A machine's cable plugs into an M12 panel socket, and this part holds that socket on the rear of a base plate, its axis 19 mm above the plate and parallel to it. The socket's threaded tail is 12 mm across with a flat 5.3 mm from its axis and reaches 13 mm behind its collar; an 18 mm hexagon nut, 6 mm thick, clamps it. The plate has two M3 threads, 19 mm apart, 18 mm behind the collar's face, and the nearest neighbour is a post 20 mm to one side of the socket's axis. The cable may be pulled with 50 N along the socket's axis; 200 are needed a year.

An angle folded from 2 mm 5052 puts the socket and the screws on their two faces with one bend. Milling it from solid would waste most of the block.

The leg is 32 mm high and 30 mm wide, enough for the nut's 21 mm corners and still 5 mm clear of the post. The socket's hole has a flat, so the socket can't turn while its nut is tightened. The foot is 24 mm long. Its screws lie 5 mm beyond the end of the socket's tail, where a straight key reaches them.

A 50 N pull acts 17 mm above the foot's upper face: 850 N mm on a 30 × 2 mm section gives 43 MPa, far below the sheet's yield.

CAD program (build123d, mm):

```python
"""Socket bracket. The foot lies on z = 0; the leg stands at x = 0."""

from build123d import *

CLEARANCE = {3: 3.4, 4: 4.5, 5: 5.5}
PLATE_T = 8
SOCKET_Y = 27
BRACKET_T, BRACKET_W, BRACKET_FOOT, BRACKET_LEG, BRACKET_BEND_R, BRACKET_CORNER = 2, 30, 24, 32, 2, 2
BRACKET_SCREW_X = 18
BRACKET_SCREW_PITCH = 19
SOCKET_D = 12
SOCKET_FLAT = 5.3
SOCKET_PLAY = 0.1


def socket_cutout():
    """A round hole with a flat, which keeps the socket from turning."""
    with BuildSketch() as cutout:
        Circle(SOCKET_D / 2 + SOCKET_PLAY)
        with Locations((0, SOCKET_FLAT + SOCKET_PLAY)):
            Rectangle(SOCKET_D, SOCKET_D, align=(Align.CENTER, Align.MIN), mode=Mode.SUBTRACT)
    return cutout.sketch


from_heel = (Align.MIN, Align.CENTER, Align.MIN)
with BuildPart() as bracket:
    Box(BRACKET_FOOT, BRACKET_W, BRACKET_T, align=from_heel)
    Box(BRACKET_T, BRACKET_W, BRACKET_LEG, align=from_heel)
    fillet(bracket.edges().sort_by_distance((BRACKET_T, 0, BRACKET_T))[0], BRACKET_BEND_R)
    fillet(bracket.edges().sort_by_distance((0, 0, 0))[0], BRACKET_BEND_R + BRACKET_T)
    fillet(bracket.edges().filter_by(Axis.Z).group_by(Axis.X)[-1] + bracket.edges().filter_by(Axis.X).group_by(Axis.Z)[-1], BRACKET_CORNER)
    with Locations((BRACKET_SCREW_X, 0)), GridLocations(0, BRACKET_SCREW_PITCH, 1, 2):
        Hole(CLEARANCE[3] / 2)
    with BuildSketch(Plane((0, 0, SOCKET_Y - PLATE_T), x_dir=(0, 0, -1), z_dir=(1, 0, 0))):
        add(socket_cutout())
    extrude(amount=BRACKET_T, mode=Mode.SUBTRACT)

result = bracket.part
```
